An air cylinder in a burst tester has a round rod that could turn freely. This part hangs under the cylinder and guides a second, thinner rod beside it. Datum: main rod axis and the cylinder's lower face; x right, y to the rear, depths downward, in mm.

- Cylinder: 95.5 square, M10 threads at (±36, ±36), main rod 20 in diameter.
- Guide rod: 8 in diameter at (20, -20), travel 18. Its top end is 30 deep when down. It runs in a plain bush, 10 outside and 15 long, whose flange, 15 in diameter and 1 thick, lies under the block.
- The yoke that joins the rods rises to a depth of 80. At least 25 must stay free above it, for fingers.
- A throttle valve, 25 x 53 x 12, mounts on the front with two M3 screws 14 apart. A frame stands in front: its two side pads, beyond x = ±61, reach back to y = -41.5, and its bars to y = -50.5.
- An air tube passes at a depth of 38, from (58, 16) to (34, -34).
- Side load: a few newtons from the tube.
- 25 a year.

The two rods are never exactly as far apart as drawn, so the block must be able to shift before it is clamped. It hangs on two M10 screws at the rear, in 11 mm holes, and the main rod passes through a 22 mm bore with 1 mm all round. The screws are tightened with the guide rod already in its bush.

I mill it from 6061 bar, 54 mm deep. That leaves 26 mm above the raised yoke, and 25 mm under the bush's flange. The bush's 10 mm hole runs the full height, because the rod rises inside it. Counterbores leave 12.7 mm of metal under the screw heads.

In plan it is 96 x 76 mm with the front right corner cut away, since a full block would stand in the tube's path. The front face is at y = -28, so the valve ends at -40. Its two M3 threads are 10 mm deep. The block is anodised.

The model, in FreeCAD:

```python
"""Guide block. Hangs under the burst cylinder. It floats on its two screws, which are tightened with the guide rod in its bush.

z runs up, and the cylinder's lower face lies on z = 166: a depth in the brief is 166 - z.
"""

import math

import FreeCAD as App
import Part
from FreeCAD import Vector

SLAB = 12.7
CLEAR = {3: 3.4, 4: 4.5, 5: 5.5, 6: 6.6, 8: 9, 10: 11}
COUNTERBORE = {3: 6.5, 4: 8, 5: 10, 10: 18}
LEAD_IN = 0.5
UP = Vector(0, 0, 1)
BACK = Vector(0, 1, 0)
SIDES = (-1, 1)
BURST_MOUNT, BURST_THREAD, BURST_YOKE_SIDE, BURST_BOTTOM = 36, 10, 56, 166  # the burst cylinder
BLOCK_BOTTOM, BLOCK_HALF, BLOCK_STEP, BLOCK_BORE = 112, 48, 24, 22  # the guide block, about the main rod's axis
GUIDE_AT = (20, -20)
GUIDE_BUSH = (10, 15)
THROTTLE_X = -32
THROTTLE_HOLES = (7, 48)


def outline(corners):
    """A flat face through corners (u, v), or (u, v, radius) where one is rounded."""
    points = [Vector(c[0], c[1], 0) for c in corners]
    ends, arcs = [], []
    for i, (u, v, *radius) in enumerate(corners):
        p = points[i]
        if not radius:
            ends.append((p, p))
            arcs.append(None)
            continue
        r = radius[0]
        before = (points[i - 1] - p).normalize()
        after = (points[(i + 1) % len(points)] - p).normalize()
        angle = before.getAngle(after) / 2
        start = p + before * (r / math.tan(angle))
        end = p + after * (r / math.tan(angle))
        middle = p + (before + after).normalize() * (r / math.sin(angle) - r)
        ends.append((start, end))
        arcs.append(Part.Arc(start, middle, end).toShape())
    edges = []
    for i, arc in enumerate(arcs):
        edges.append(Part.LineSegment(ends[i - 1][1], ends[i][0]).toShape())
        if arc:
            edges.append(arc)
    return Part.Face(Part.Wire(edges))


def drill(shape, points, way, d, depth):
    for p in points:
        shape = shape.cut(Part.makeCylinder(d / 2, depth, Vector(*p), way))
    return shape


def seat(shape, points, way, d, depth):
    """A bore that something fits, with a lead-in."""
    shape = drill(shape, points, way, d, depth)
    for p in points:
        shape = shape.cut(Part.makeCone(d / 2 + LEAD_IN, d / 2, LEAD_IN, Vector(*p), way))
    return shape


def counterbore(shape, points, way, size, sunk, depth):
    shape = drill(shape, points, way, CLEAR[size], depth)
    return drill(shape, points, way, COUNTERBORE[size], sunk)


def level(points, z):
    return [(x, y, z) for x, y in points]


BLOCK_SCREWS = [(s * BURST_MOUNT, BURST_MOUNT) for s in SIDES]
THROTTLE_SCREWS = [(s * THROTTLE_HOLES[0], THROTTLE_HOLES[1]) for s in SIDES]

half, rear = BURST_YOKE_SIDE / 2, BLOCK_HALF
height = BURST_BOTTOM - BLOCK_BOTTOM
plan = outline([(-rear, -half, 3), (half, -half, 4), (half, BLOCK_STEP, 9), (rear, BLOCK_STEP, 4), (rear, rear, 4), (-rear, rear, 4)])
part = plan.translated(UP * BLOCK_BOTTOM).extrude(UP * height)
part = drill(part, [(0, 0, BLOCK_BOTTOM)], UP, BLOCK_BORE, height)
part = seat(part, [(*GUIDE_AT, BLOCK_BOTTOM)], UP, GUIDE_BUSH[0], height)
part = counterbore(part, level(BLOCK_SCREWS, BLOCK_BOTTOM), UP, BURST_THREAD, height - SLAB, height)
part = drill(part, [(THROTTLE_X + x, -half, BLOCK_BOTTOM + z) for x, z in THROTTLE_SCREWS], BACK, 3, 10)

result = part
Part.show(result)
```
